This piece fastens a plastic clutch cylinder to a car's bulkhead. Each cylinder has two, so we need 600,000 a year. Take the plastic flange's front face as zero. Behind it there is 14 mm of glass-filled polyamide to anchor in, within a 15 mm circle. In front, a steel bulkhead and pedal bracket, together up to 25 mm thick, slip over the piece through 12 mm holes. An M8 nut, 8 mm high, then clamps them with 5 kN. That clamp must not load the plastic, which creeps at the 120 °C of the engine bay. In use the cylinder pulls away from the bulkhead with 570 N on each piece. The piece must not turn with the nut. Expect road salt.

The clamp has to close through steel, so a 14.5 mm collar, 1.2 mm thick, lies on the plastic's face and the bulkhead bears on it. Its flat beyond the 12 mm hole is 34 mm2, which makes 147 MPa at 5 kN.

The 10 mm foot goes 12 mm deep. Three grooves down to 8 mm give 3 × 28 = 85 mm2 of ledge, so 570 N presses on the plastic with 7 MPa. A round, smooth foot could turn with the nut, so a straight knurl is rolled on the foot's head: 31 grooves of 1 mm pitch, 0.4 mm deep and 2.5 mm long. A clamp of 5 kN takes about 0.2 × 8 mm × 5 kN = 8 N m at the nut. Even if all of that reached the foot, it would be 1670 N at a radius of 4.8 mm. On 31 × 0.4 × 2.5 = 31 mm2 of knurl that presses on the plastic with 54 MPa, about half of what moist glass-filled polyamide bears. The knurl ends 0.2 mm short of the nearest ledge, which keeps its full area.

The full shank diameter runs to 38 mm; 25 mm of stack and the nut end at 34.2 mm. A narrower point beyond it guides the nut on.

At this number it is cold headed from boron steel wire, with thread, grooves and knurl rolled, then tempered to class 8.8 and zinc plated against salt.

The model, in CadQuery:

```python
"""Stud. Collar on z = 0; the foot is moulded into the flange, where its head and two ribs take the pedal's thrust. The head's knurl keeps it from turning."""

import cadquery as cq

STUD_D = 8
STUD_L = 43.5
THREAD_TO = 39
STUD_COLLAR_D, STUD_COLLAR_T, STUD_SHOULDER_D, POINT_D, TIP_D = 14.5, 1.2, 10.5, 6.4, 3
FOOT_D, FOOT_L, FOOT_GROOVE_D, FOOT_GROOVE_W, FOOT_GROOVE_Z = 10, 12, 8, 1.6, (-8.8, -5.8, -2.8)
KNURLS, KNURL_DEPTH, KNURL_L, KNURL_Z = 31, 0.4, 2.5, -11.5  # 1 mm pitch, between the head's rounded end and its ledge


def ring_groove(d, z, width):
    """Ring that cuts a groove that is rolled down to diameter d."""
    return cq.Workplane("XY", origin=(0, 0, z)).circle(2 * d).circle(d / 2).extrude(width)


def knurl():
    """Square bars, edge inward, that cut the V-grooves of a straight knurl into the foot's head."""
    return (
        cq.Workplane("XY", origin=(0, 0, KNURL_Z))
        .polarArray(FOOT_D / 2, 0, 360, KNURLS)
        .polygon(4, 2 * KNURL_DEPTH)
        .extrude(KNURL_L)
    )


stud = (
    cq.Workplane("XZ")
    .moveTo(0, -FOOT_L)
    .lineTo(FOOT_D / 2 - 0.4, -FOOT_L)
    .tangentArcPoint((0.4, 0.4))
    .lineTo(FOOT_D / 2, 0)
    .lineTo(STUD_COLLAR_D / 2, 0)
    .lineTo(STUD_COLLAR_D / 2, STUD_COLLAR_T - 0.4)
    .tangentArcPoint((-0.4, 0.4))
    .lineTo(STUD_SHOULDER_D / 2 + 0.4, STUD_COLLAR_T)
    .lineTo(STUD_SHOULDER_D / 2, STUD_COLLAR_T + 0.5)
    .lineTo(STUD_D / 2 + 0.8, STUD_COLLAR_T + 0.5)
    .tangentArcPoint((-0.8, 0.8))
    .lineTo(STUD_D / 2, THREAD_TO - 1)
    .lineTo(POINT_D / 2, THREAD_TO)
    .lineTo(POINT_D / 2, STUD_L - 2.2)
    .lineTo(TIP_D / 2, STUD_L)
    .lineTo(0, STUD_L)
    .close()
    .revolve(360, (0, 0, 0), (0, 1, 0))
)
for z in FOOT_GROOVE_Z:
    stud = stud.cut(ring_groove(FOOT_GROOVE_D, z, FOOT_GROOVE_W))
stud = stud.cut(knurl())

result = stud
```
